A rover's electronics lie in a flat cabinet that opens upward. Wanted: its floor and two long sides, to be joined to separate end walls. It works in rain. Five a year.

From the middle of the floor's underside (x across, y along, z up, in mm):
- End walls: outer faces at y = ±290, 368 wide, with a 20 mm inward rim on top.
- Four M6 feet at x = ±140, y = ±249. They carry the electronics straight to the frame.
- The lid's inner face is at z = 199, with a 6 mm foam gasket under it. The gasket's middle runs at x = ±165.5.
- Hinge screws, M3, on the right side at y = ±175 and ±225, z = 179.5.
- Charging socket, 16 mm thread, on the right side at y = -190, z = 117. Drain, M12, in the floor's middle.
- A loaded mounting plate, 310 × 512, goes in from above.

Floor and sides are one folded blank, so no seam runs along the floor's long edges, where water would stand. The feet pass the load straight down, so 1 mm of DC01 is enough. It folds and welds well, and is powder-coated after welding.

The shell is 370 mm wide, 580 long and 186 high. At the top each side turns inward for 20 mm and then up again as a lip. The lip ends at 194.6 mm and presses 1.6 mm into the gasket, and rain on the rim stays outside it. The lips are 330 mm apart, so the 310 mm plate passes.

The rims' ends are cut at 45 degrees to meet those of the end walls.

Four 6.6 mm holes take the feet. The drain gets 12.5 mm and the socket 16.5 mm. The hinges get 4.2 mm holes for self-clinching nuts, as 1 mm sheet holds no thread.

CAD program (build123d, mm):

```python
"""Cabinet shell. Floor and both sides, each with its rim and sealing lip."""

from build123d import *

CLEAR = {3: 3.4, 4: 4.5, 5: 5.5, 6: 6.6, 8: 9}  # clearance holes, by thread
CLINCH = {3: (4.2, 6.3, 1.5), 4: (5.4, 7.9, 2)}  # self-clinching nuts: hole, body, height
PROFILE = 30
LOWER_Z = 165
DECK_Z = LOWER_Z + PROFILE / 2
BEARER_T = 3
BEARER_HOLE = 41
CABINET_W, CABINET_L, CABINET_H, CABINET_Y, SHEET = 370, 580, 186, 610, 1
CABINET_Z = DECK_Z + BEARER_T
CABINET_RIM, CABINET_LIP, SEAM = 20, 8.6, 0.2  # lip and seam
FOOT_X = 140
FOOT_Y = CABINET_L / 2 - BEARER_HOLE
LID_GAP = 2
HINGE_Y = 200
HINGE_HOLE = (7.5, 25)
HINGE_Z = CABINET_Z + CABINET_H + LID_GAP / 2
PANEL_PLAY = 0.5
CHARGE_AT, CHARGE_D, DRAIN_D = (420, 300), 16, 12  # y and z of the charging socket in the right wall, from the rover's front and the ground, as CABINET_Y and CABINET_Z are; the drain lies in the middle of the floor
CUT = Mode.SUBTRACT


def folded_section(thickness, *middle, inside=None):
    """Sheet along these points of its middle; the inside radius is one thickness unless it is given."""
    with BuildSketch() as section:
        with BuildLine():
            FilletPolyline(*middle, radius=(inside or thickness) + thickness / 2)
        trace(line_width=thickness)
    return section.sketch


def rim_mitres(half, ends):
    """Seen from above: what a cabinet wall's rim loses at its ends, where it meets the next wall's rim at 45 degrees."""
    bend = 2 * SHEET
    with BuildSketch() as mitres:
        for end in (-1, 1):
            steps = [(0, 0), (0, bend + SEAM), (bend, bend + SEAM), (CABINET_RIM - bend, CABINET_RIM - bend + SEAM), (CABINET_RIM - bend, CABINET_RIM + SEAM), (CABINET_RIM + bend, CABINET_RIM + SEAM), (CABINET_RIM + bend, 0)]
            Polygon(*[(half - u, end * (ends - v)) for u, v in steps][::end], align=None)
    return mitres.sketch


FEET = [(x * FOOT_X, y * FOOT_Y) for x in (-1, 1) for y in (-1, 1)]
HINGE_SCREWS_Y = [a * HINGE_Y + b * HINGE_HOLE[1] for a in (-1, 1) for b in (-1, 1)]

wall, lip = (CABINET_W - SHEET) / 2, CABINET_W / 2 - CABINET_RIM + SHEET / 2
side = [(wall, SHEET / 2), (wall, CABINET_H - SHEET / 2), (lip, CABINET_H - SHEET / 2), (lip, CABINET_H + CABINET_LIP)]
with BuildPart() as shell:
    extrude(Plane.XZ * folded_section(SHEET, *[(-x, z) for x, z in reversed(side)], *side), amount=CABINET_L / 2, both=True)
    with BuildSketch(Plane.XY.offset(CABINET_H - 2 * SHEET)):
        with PolarLocations(0, 2):
            add(rim_mitres(CABINET_W / 2, CABINET_L / 2))
    extrude(amount=2 * CABINET_LIP, mode=CUT)
    with Locations(*FEET):
        Cylinder(CLEAR[6] / 2, 4 * SHEET, mode=CUT)
    Cylinder((DRAIN_D + PANEL_PLAY) / 2, 4 * SHEET, mode=CUT)
    with Locations(Plane.YZ.offset(wall) * Pos(CHARGE_AT[0] - CABINET_Y, CHARGE_AT[1] - CABINET_Z)):
        Cylinder((CHARGE_D + PANEL_PLAY) / 2, 4 * SHEET, mode=CUT)
    with Locations(*[Plane.YZ.offset(wall) * Pos(y, HINGE_Z - HINGE_HOLE[0] - CABINET_Z) for y in HINGE_SCREWS_Y]):
        Cylinder(CLINCH[3][0] / 2, 4 * SHEET, mode=CUT)

result = shell.part
```
